Between a boat's drive motor and its fixed bracket we need an adapter that lets the motor be lined up with the propeller shaft and then locked.

Take the motor's axis as datum. The motor is 42 in diameter and weighs 0.37 kg with its cooler, its centre of mass about 30 from its face. It has a 17.5 spigot, 4 high, and two M4 holes on 29, level with the axis. The bracket is a flat upright wall with a gap 40 wide, open at the top. It holds two captive M4 nuts 68 apart, also level with the axis. Their screws go in from the motor's side under 12 mm washers.

The motor must shift 1 mm in any direction before locking. Stall torque is 0.3 N m. The bracket is at least 88 wide. Inside the hull it is damp and warm. 120 a year.

The loads are small: the motor's overhang gives 3.6 N x 30 mm = 0.11 N m, and stall torque puts 0.3/0.068 = 4.4 N on each clamping screw. Alignment decides the shape.

A flat plate, laser-cut from 3 mm aluminium 5052-H32, is enough. It is a slot shape, 84 x 28, inside the bracket's width and reaching 22 past each side of the gap.

The centre hole is 17.8, so the spigot centres the motor, and two 4.5 holes on 29 take its screws. Their heads lie in the bracket's gap.

The two clamping holes on 68 are 6 in diameter round M4 screws, which gives the 1 mm of float each way. The 12 mm washers still cover them at full offset, and 5 mm of metal remains outside each hole. Friction under the washers holds the setting.

The part in CadQuery (millimetres):

```python
"""Motor plate."""

import cadquery as cq

M4_CLEAR = 4.5
MOTOR_PILOT = 17.5
MOTOR_PITCH = 29
PLATE = (84, 28)
PLATE_T = 3
PLATE_PITCH = 68
MOTOR_FLOAT = 1

plate = (
    cq.Workplane("XY")
    .slot2D(*PLATE)
    .extrude(PLATE_T)
)

plate = plate.cut(
    cq.Workplane("XY").circle(MOTOR_PILOT / 2 + 0.15).extrude(PLATE_T)  # 755 motor face
)
plate = plate.cut(
    cq.Workplane("XY")
    .pushPoints([(-MOTOR_PITCH / 2, 0), (MOTOR_PITCH / 2, 0)])
    .circle(M4_CLEAR / 2)
    .extrude(PLATE_T)
)
plate = plate.cut(
    cq.Workplane("XY")
    .pushPoints([(-PLATE_PITCH / 2, 0), (PLATE_PITCH / 2, 0)])
    .circle(2 + MOTOR_FLOAT)
    .extrude(PLATE_T)
)

result = plate
```
